This wall closes the front of a centrifuge's welded frame and carries its lid lock and circuit boards. In mm from the rotor's axis (x right, y back) and the bench (z), its face lies at y −282 from x −277 to 456, between base (z 21) and deck (308.5); higher up it closes the front covers from behind, to z 338 at their raised cheeks on either side of the lid's front (x ±237 to ±268) and to z 320 at the cooling bay right of the deck (x 287.5 to 446); screws meet it at (±210, −262, 308.5) for the deck, y −262, z 50/270 for end covers, and, in x and z, (±260, 45/190), (±256, 320) and (305/432, 45/295) for front covers, (±180/−212, 234/278) for the lock, (−94.5/236, 199) for a gutter and (−183/−107/−82/−42/41/168/216, 76/194) for boards, whose cables need 40 mm grommets at (±220, 50). Hooks at x ±140, with backs 17 mm from their shaft (y −302, z 256), must stop on it when turned 30° by 3 N m; a spring anchors at (140, 230), and the boards' warm air leaves rearwards, in 3,000 machines yearly.

Everything here hangs on one plane, so a single 3 mm S235 sheet is cut by laser, folded and later welded into the frame. Three millimetres give an M3 thread six turns, enough for light covers without nuts.

The ends fold back 28 mm to take the end covers. Two 36 mm tabs fold in at the top to carry the deck, with 3 mm reliefs beside them so that the bends don't tear.

The wall is also the hooks' stop. A 28 mm wide notch lets each hook swing through, and its lower edge sits at 256 + (20 cos 30° − 17) / sin 30° = 256.6 mm, where the hook's back lands at 30°. The contact is 10.6 mm from the foot of the perpendicular to the shaft, so the gearmotor presses with 3 / 0.0106 ≈ 280 N.

The spring hooks round a 3.5 mm web between two holes, which saves a bracket. Six 56 × 5 mm slots let the boards' warm air out.

The model, in CadQuery:

```python
"""Front wall."""

from math import cos, radians, sin
import cadquery as cq

SIDES = (-1, 1)
LEFT, RIGHT, FRONT = -277, 456, -282
FOOT_H = 15
BASE_T, PLATE_T, DECK_T = 6, 3, 1.5
FLOOR, DECK = FOOT_H + BASE_T, 310
WALL_TOP = DECK - DECK_T
FLANGE, FLANGE_HOLE, TAB_X, TAB_W = 28, 20, 210, 36
DECK_SCREWS = [(s * TAB_X, FRONT + FLANGE_HOLE) for s in SIDES]
SIDE_SCREWS = [(FRONT + FLANGE_HOLE, z) for z in (50, 270)]
GROMMET_X = 220
GROMMET_Z = 50
GROMMET_D = 40
GROMMETS = [(s * GROMMET_X, GROMMET_Z) for s in SIDES]
BAY_LEFT = 284.5
BAY_TOP = 326
FRONT_BOSSES = [(s * x, z) for s in SIDES for x, z in ((260, 45), (260, 190), (256, DECK + 10))]  # the top screws come out over the deck
BAY_BOSSES = [(x, z) for x in (305, 432) for z in (45, 295)]
LOCK_Y = FRONT - 20
LOCK_Z = 256
LOCK_OPEN = 30
HOOK_X = 140
BEARING_X, GEARMOTOR_X, BRACKET_HOLE = 160, 192, (20, 22)
HOOK_BACK = 17
SPRING_ANCHOR = (HOOK_X, 230)
GUTTER_Z = 203
GUTTER_SCREWS = [(x, GUTTER_Z - 4) for x in (-94.5, 236)]
HOOK_STOP = LOCK_Z + ((FRONT - LOCK_Y) * cos(radians(LOCK_OPEN)) - HOOK_BACK) / sin(radians(LOCK_OPEN))
BOARD_H = 130
BOARD_RIM = 6
POWER, CONTROL = ((x, 135) for x in (10, -145))
POWER_HOLES, CONTROL_HOLES = ([(x, s * (BOARD_H / 2 - BOARD_RIM)) for x in xs for s in SIDES] for xs in ((-92, -52, 31, 158, 206), (-38, 38)))
BOARD_POSTS = [(x0 + x, z0 + z) for (x0, z0), places in ((POWER, POWER_HOLES), (CONTROL, CONTROL_HOLES)) for x, z in places]
BRACKET_BOLTS = [
    (x + (BRACKET_HOLE[0] if x > 0 else -BRACKET_HOLE[0]), LOCK_Z + s * BRACKET_HOLE[1])
    for x in (BEARING_X, -BEARING_X, -GEARMOTOR_X)
    for s in SIDES
]


def block(x0, x1, y0, y1, z0, z1):
    return cq.Workplane("XY", origin=(x0, y0, z0)).box(x1 - x0, y1 - y0, z1 - z0, centered=False)


# A wall with end flanges and two tabs for the deck.
inner = FRONT + FLANGE
wall = (
    block(LEFT, RIGHT, FRONT, inner, FLOOR, WALL_TOP - 2)
    .edges("|Z and <Y")
    .fillet(2 * PLATE_T)
    .cut(
        block(LEFT + PLATE_T, RIGHT - PLATE_T, FRONT + PLATE_T, inner, FLOOR, WALL_TOP - 2)
        .edges("|Z and <Y")
        .fillet(PLATE_T)
    )
    .union(block(BAY_LEFT + 3, RIGHT - 10, FRONT, FRONT + PLATE_T, WALL_TOP - 2, BAY_TOP - 6))
)
for x in (-TAB_X, TAB_X):
    x0, x1 = x - TAB_W / 2, x + TAB_W / 2
    tab = (
        block(x0, x1, FRONT, inner, WALL_TOP - 9, WALL_TOP)
        .edges("|X and <Y and >Z")
        .fillet(2 * PLATE_T)
        .cut(
            block(x0, x1, FRONT + PLATE_T, inner, WALL_TOP - 9, WALL_TOP - PLATE_T)
            .edges("|X and <Y and >Z")
            .fillet(PLATE_T)
        )
    )
    wall = wall.cut(block(x0 - PLATE_T, x1 + PLATE_T, FRONT, inner, WALL_TOP - 9, WALL_TOP)).union(tab)

wall = (
    wall.copyWorkplane(cq.Workplane("XY", origin=(0, 0, DECK)))
    .pushPoints(DECK_SCREWS)
    .circle(3 / 2)
    .cutBlind(-6)
    .copyWorkplane(cq.Workplane("YZ", origin=(LEFT, 0, 0)))
    .pushPoints(SIDE_SCREWS)
    .circle(3 / 2)
    .cutBlind(RIGHT - LEFT)
)

# ears that close the cheeks; notches that stop the hooks
front = cq.Workplane("XZ", origin=(0, FRONT + PLATE_T, 0))
ear = (
    front.polyline([(237, 300), (268, 300), (268, 328), (248, 338), (237, 338)])
    .close()
    .extrude(PLATE_T)
    .edges("|Y and (not <Z)")
    .fillet(3)
)
wall = wall.union(ear).union(ear.mirror("YZ"))
for s in SIDES:
    wall = wall.cut(block(s * HOOK_X - 14, s * HOOK_X + 14, FRONT, FRONT + PLATE_T, HOOK_STOP, DECK))

wall = (
    wall.copyWorkplane(front)
    .pushPoints(FRONT_BOSSES + BAY_BOSSES + BRACKET_BOLTS)
    .circle(5.5 / 2)
    .cutBlind(PLATE_T)
    .pushPoints(BOARD_POSTS)
    .circle(4.2 / 2)
    .cutBlind(PLATE_T)
    .pushPoints(GROMMETS)
    .circle(GROMMET_D / 2)
    .cutBlind(PLATE_T)
    .pushPoints(GUTTER_SCREWS)
    .circle(3 / 2)
    .cutBlind(PLATE_T)
    # the lock spring hooks round the web between them
    .pushPoints([(SPRING_ANCHOR[0] + s * 3.5, SPRING_ANCHOR[1]) for s in SIDES])
    .circle(3.5 / 2)
    .cutBlind(PLATE_T)
    # lets the boards' warm air out to the condenser fan
    .center(110, 178)
    .rarray(64, 12, 3, 2)
    .slot2D(56, 5)
    .cutBlind(PLATE_T)
)

result = wall
```
